Design the disc that makes a numbering stamp print each number four times. A sprung feeler, 0.8 mm thick and 1.7 mm wide, turns the disc by a twelfth of a turn at each print. For three prints the disc must hold the feeler out near its rim; at the fourth it must let it in to 4.4 mm from the axis. The feeler swings on a 12.7 mm arm, hinged 15 mm from that axis. The disc sits on a hexagonal hub, 5.5 mm across flats with its corners rounded to 6 mm, and one flat faces 12° behind a driven tooth face. Similar discs lie 0.6 mm away, at a pitch of 1.6 mm. A detent resists turning with roughly 50 N mm. One per machine makes 30,000 a year.

The pitch leaves 1.0 mm for the disc, so I blank it from 1 mm spring steel strip, which is hard enough for the feeler to ride on, and blacken it.

It has twelve teeth, 30 degrees apart, with tips at 10.2 mm and roots at 9.6 mm. Their faces are undercut so that the feeler stays in while it pushes with about 50 / 9.6 = 5 N. Behind nine of them an 18 degree ledge at the root radius holds the feeler out. Behind every fourth face a notch goes down to 4.3 mm, just deeper than the feeler needs, and its front face is an arc of 12.7 mm radius, along the feeler's way in.

These three notches come close to the hub. Each lies over a flat of the hexagon, not a corner, which leaves a web of 1.5 mm, enough for a clean blank of this thickness. The hexagonal hole has 0.05 mm of play.

The part in CadQuery (millimetres):

```python
"""Index gear four."""

from math import cos, dist, radians, sin
import cadquery as cq


def polar(r, angle, about=(0, 0)):
    return about[0] + r * cos(radians(angle)), about[1] + r * sin(radians(angle))


PLAY = 0.05  # goes on the hexagonal hole, across its flats and its rounded corners
TIP_R, ROOT_R, UNDERCUT, LAND = 10.2, 9.6, 0.7, 2  # the last two in degrees
GEAR_LEDGE, GEAR_DEEP = 18, [(4.3, 6.5), (4.3, 17.5), (7.4, 20)]
DRIVE_ANGLE = 228
GEAR_T = 1
GEAR_TEETH = 12
HEXAGON, HEXAGON_D, HEXAGON_AT = 5.5, 6, 18
PAWL_PIVOT = (-14.8, 2.4)
FINGER_TIP = polar(9.8, DRIVE_ANGLE - UNDERCUT / 3)
FINGER_ARM = dist(PAWL_PIVOT, FINGER_TIP)


def hexagon(height, play=0):
    rounding = cq.Workplane("XY").circle((HEXAGON_D + play) / 2).extrude(height)
    return (
        cq.Workplane("XY")
        .polygon(6, (HEXAGON + play) / cos(radians(30)))
        .extrude(height)
        .intersect(rounding)
    )


def toothed(teeth, ledge, deep_every, deep):
    """Undercut teeth. Behind each face lies a ledge for the feeler, or a deep notch whose face follows the feeler's way in."""
    pitch = 360 / teeth
    outline = cq.Workplane("XY").moveTo(*polar(TIP_R, -UNDERCUT))
    for k in range(teeth):
        face = -k * pitch
        tip = face - pitch - UNDERCUT
        crest = polar(TIP_R, tip + LAND)
        outline = outline.lineTo(*polar(ROOT_R, face))
        if k % deep_every:
            outline = outline.threePointArc(
                polar(ROOT_R, face - ledge / 2), polar(ROOT_R, face - ledge)
            ).lineTo(*crest)
        else:
            corner, foot, middle = (polar(r, face - a) for r, a in deep)
            outline = (
                outline.radiusArc(corner, -FINGER_ARM)
                .lineTo(*foot)
                .threePointArc(middle, crest)
            )
        outline = outline.threePointArc(polar(TIP_R, tip + LAND / 2), polar(TIP_R, tip))
    return outline.close()


repeats = 4
outline = toothed(GEAR_TEETH, GEAR_LEDGE, repeats, GEAR_DEEP)
thickness = GEAR_T

bore = hexagon(thickness, PLAY).rotate((0, 0, 0), (0, 0, 1), HEXAGON_AT)
result = outline.extrude(thickness).cut(bore)
```
